- Function: carries a small glass display above a circuit board, at the right height behind a window in a pipette's head.
- Axes: u up the face, y across, w outward.
- Display: 16.8 x 25.6 x 2.4 mm, 3 g, centred at u = 27.2, front face at w = 7.0. Its five pins go down to the board at u = 19.6, y = 5.4 to 11.4.
- Board: top face at w = -2.5, 1 mm thick, with two 1.5 mm holes at (23, ±11.5). The space under the display is wanted for components.
- Room: an encoder ends at u = 17.8; from u = 26.6 up, housing lugs start at y = ±13.2; the housing wall is at w = 7.2.
- Dry, 4 to 40 °C.
- Needed: 10,000 a year. It goes on before the display is soldered.

The display needs a flat seat 7.1 mm above the board, with most of the board left free. A small table on four legs does this, moulded in PC-ABS.

The top is 1.2 mm thick. It starts at u = 20.6, so the display's pins pass in front of it. Three short rims, 1.2 mm thick and 1.6 mm high, locate the glass at both sides and at the far end with 0.1 mm of play. They stop 0.8 mm below its front face and stay clear of the housing.

The legs are 5.9 mm high and 2.3 mm across at the board, widening upward by 1° for the tool. Two of them end in pegs of 1.58 mm that press into the 1.5 mm holes and are as long as the board is thick. The other two, at u = 29, only stand on the board and keep the table from tipping.

CAD program (FreeCAD, mm):

```python
"""Display holder. In the head's axes. It stands on the board and carries the glass"""

import FreeCAD as App
import Part
from FreeCAD import Vector
from math import radians, tan

WALL = 1.8
DRAFT = 1
FACE = 9
PANE_U = 27.2
BOARD_TOP = -2.5
BOARD_T = 1
DISPLAY_SIZE, DISPLAY_TOP = (16.8, 25.6, 2.4), FACE - WALL - 0.2  # the glass stands clear of the shell
HOLDER_PEGS, HOLDER_FEET, PEG_HOLE = [(23, 11.5), (23, -11.5)], [(29, 11.5), (29, -11.5)], 1.5


def block(x0, x1, y0, y1, z0, z1):
    return Part.makeBox(x1 - x0, y1 - y0, z1 - z0, Vector(x0, y0, z0))


def post(x, y, z0, z1, d, draft=0.6):
    """A round post along Z that is d across at z0 and widens toward z1."""
    height = abs(z1 - z0)
    return Part.makeCone(d / 2, d / 2 + height * tan(radians(draft)), height, Vector(x, y, z0), Vector(0, 0, z1 - z0))


length, width, thick = DISPLAY_SIZE
holder = block(1.8 - length / 2, length / 2, -width / 2, width / 2, 0, 2.8).multiFuse([
    block(1.8 - length / 2, -2.2, -width / 2 - 1.3, width / 2 + 1.3, 0, 2.8),
    block(0, length / 2 + 1.3, -6, 6, 0, 2.8),
])
holder.translate(Vector(PANE_U, 0, DISPLAY_TOP - thick - 1.2))

glass = Part.makeBox(length + 0.2, width + 0.2, thick,
                     Vector(PANE_U - length / 2 - 0.1, -width / 2 - 0.1, DISPLAY_TOP - thick))
holder = holder.cut(glass)

posts = [post(u, y, BOARD_TOP, DISPLAY_TOP - thick - 1, 2.3, DRAFT) for u, y in HOLDER_PEGS + HOLDER_FEET]
pegs = [Part.makeCylinder(PEG_HOLE / 2 + 0.04, BOARD_T, Vector(u, y, BOARD_TOP - BOARD_T)) for u, y in HOLDER_PEGS]

result = holder.multiFuse(posts + pegs).removeSplitter()
Part.show(result)
```
